Between each castor and the base tube of a portable gantry crane sits a pad that gives the castor a flat, firm seat. The tube is 100 mm wide with 12 mm corner radii and a 6 mm floor, and ends 102.5 mm from the castor's centre. The castor's top plate is 114 mm across the tube and 159 mm along it, held by four M12 bolts from below at 62 × 125 mm about the same centre. A castor presses up with as much as 15 kN. The yearly need is 1,200 pads, used indoors.

The tube's floor alone gives an M12 bolt 6 mm of thread, half its diameter. A 10 mm pad raises that to 16 mm when both are tapped together. The pad is mostly pressed between castor and tube, so S235 does.

It is 100 mm wide, exactly the tube's width. The tube's round corners then form a groove along each side for the weld, and the castor is supported out beyond the 76 mm flat of the floor. At 165 mm long it reaches 3 mm past the castor's plate at each end and stops 20 mm short of the tube's end.

The outline is laser-cut with 3 mm corners. The four threads are cut after welding, in a jig, and the castor's face is masked from paint.

The model, in FreeCAD:

```python
"""Castor pad, with the castor's face at z = 0 and the tube's at z = 10.

The origin is the middle of one end; the castor's centre is at y = -82.5.
"""

import FreeCAD as App
import Part
from FreeCAD import Vector

BASE = 100
THICK = 10
CORNER_R = 3
PAD_L = 165  # castor pad, as wide as the base
CASTOR_PITCH_X = 62
CASTOR_PITCH_Y = 125
FRAME_M = 12
SIDES = (-1, 1)
CASTOR_HOLES = [(i * CASTOR_PITCH_X / 2, j * CASTOR_PITCH_Y / 2) for i in SIDES for j in SIDES]
PAD_HOLES = [(x, y - PAD_L / 2) for x, y in CASTOR_HOLES]

flat = Part.makeBox(BASE, PAD_L, THICK, Vector(-BASE / 2, -PAD_L, 0))
corners = [
    e for e in flat.Edges
    if e.BoundBox.ZLength > THICK / 2
]
flat = flat.makeFillet(CORNER_R, corners)

holes = [Part.makeCylinder(FRAME_M / 2, THICK + 2, Vector(x, y, -1)) for x, y in PAD_HOLES]
result = flat.cut(holes)
Part.show(result)
```
